- Front corner upright of a cabinet's lower half; it also holds the front end of a drawer slide.
- It stands between two mitred corners, 293 mm apart, one above the other. In each, a front and a side rail of 50 mm square tube meet, and the post is welded flush with both rails.
- The slide lies on the face toward the drawer. Its front M4 screw is at mid-height, 35 mm behind the cabinet's front face.
- With the loaded drawer pulled out, the slide presses down on that screw with about 170 N.
- The ledge above brings down up to 500 N.
- The post's inside is closed once it is welded.
- 200 a year, for left and right corners.

Both loads are small, so the neighbours settle the section: 50 mm square tube sits flush on the rails. Sawn S235 with a 2.5 mm wall has 463 mm² of steel, and 500 N puts about 1 MPa on it. The cuts are square and the length is 293 mm.

The slide's screw needs more than the wall can give. Three and a half turns of M4 in S235 would carry the drawer's 170 N many times over, but they strip at about 4 kN, and a fully tightened 8.8 screw pulls about as hard. I drill a 6.1 mm hole for a blind rivet nut, which can be set from outside. A 0.5 mm lead-in lets its head sit flush, so that the slide lies flat.

The hole is at mid-length and in one wall only. Turned end for end, the same post therefore serves either corner.

The part in build123d (millimetres):

```python
"""Corner post, lying along x with the origin at its centre; -y is the cabinet's front, +z the face toward the drawer."""

from build123d import *

UP = (0, 0, 1)
CUT = Mode.SUBTRACT
ORIGIN = [(0, 0, 0)]
RIVET_NUTS = {4: (6.1, 8.5), 5: (7.1, 10), 6: (9.1, 12)}  # hole, length as set
LEAD_IN = 0.5
TUBE = 50
TUBE_WALL = 2.5
TUBE_R = 4
HALF = TUBE / 2
LEDGE_DEPTH = 408
FRAME_Z = 127
LEDGE_Z = 520
LOWER_H = LEDGE_Z - FRAME_Z - 2 * TUBE
SLIDE_SCREW_Y = (35, LEDGE_DEPTH + 35)


def at(points, way=UP):
    """Places on a face that looks this way."""
    return [Plane(origin=p, z_dir=way).location for p in points]


def on_z(z, points=((0, 0),), way=UP):
    return at([(x, y, z) for x, y in points], way)


def outline(corners, plane=Plane.XY):
    """A sketch through corners (x, y) or (x, y, radius)."""
    with BuildSketch(plane) as sketch:
        Polygon(*[c[:2] for c in corners], align=None)
        for x, y, *radius in corners:
            if radius and radius[0]:
                fillet(sketch.vertices().sort_by_distance((x, y, 0))[0], radius[0])
    return sketch.sketch


def oblong(x0, x1, y0, y1, r=0):
    return [(x0, y0, r), (x1, y0, r), (x1, y1, r), (x0, y1, r)]


def centred(w, h, r=0, x=0, y=0):
    return oblong(x - w / 2, x + w / 2, y - h / 2, y + h / 2, r)


def prism(corners, start, end, plane=Plane.XY, mode=Mode.ADD):
    extrude(outline(corners, plane.offset(start)), amount=end - start, dir=plane.z_dir, mode=mode)


def round_bar(d, start, end, places=ORIGIN, mode=Mode.ADD):
    with Locations(*places), Locations((0, 0, (start + end) / 2)):
        Cylinder(d / 2, abs(end - start), mode=mode)


def taper(d0, d1, start, end, places=ORIGIN, mode=Mode.ADD):
    with Locations(*places), Locations((0, 0, (start + end) / 2)):
        Cone(d0 / 2, d1 / 2, end - start, mode=mode)


def drilled(places, d, depth):
    round_bar(d, -depth, 0, places, CUT)


def seat(places, d, depth):
    """A bored seat with its lead-in."""
    drilled(places, d, depth)
    taper(d, d + 2 * LEAD_IN, -LEAD_IN, 0, places, CUT)


def nut_holes(places, d):
    seat(places, RIVET_NUTS[d][0], TUBE_WALL)


def tube(length, w=TUBE, h=TUBE, wall=TUBE_WALL, mitred=()):
    """Hollow section along x; the ends that are mitred have their long side at -y."""
    prism(centred(w, h, TUBE_R), -length / 2, length / 2, Plane.YZ)
    prism(centred(w - 2 * wall, h - 2 * wall, TUBE_R - wall), -length / 2, length / 2, Plane.YZ, CUT)
    for s in mitred:
        prism([(s * (length / 2 + 1), -w / 2 - 1), (s * (length / 2 + 1), w / 2 + 1), (s * (length / 2 - w - 1), w / 2 + 1)], -h, h, mode=CUT)


thickness = TUBE
sides = [1]

with BuildPart() as post:
    tube(LOWER_H, h=thickness)
    for s in sides:
        nut_holes(on_z(s * thickness / 2, [(0, SLIDE_SCREW_Y[0] - HALF)], (0, 0, s)), 4)

result = post.part
```
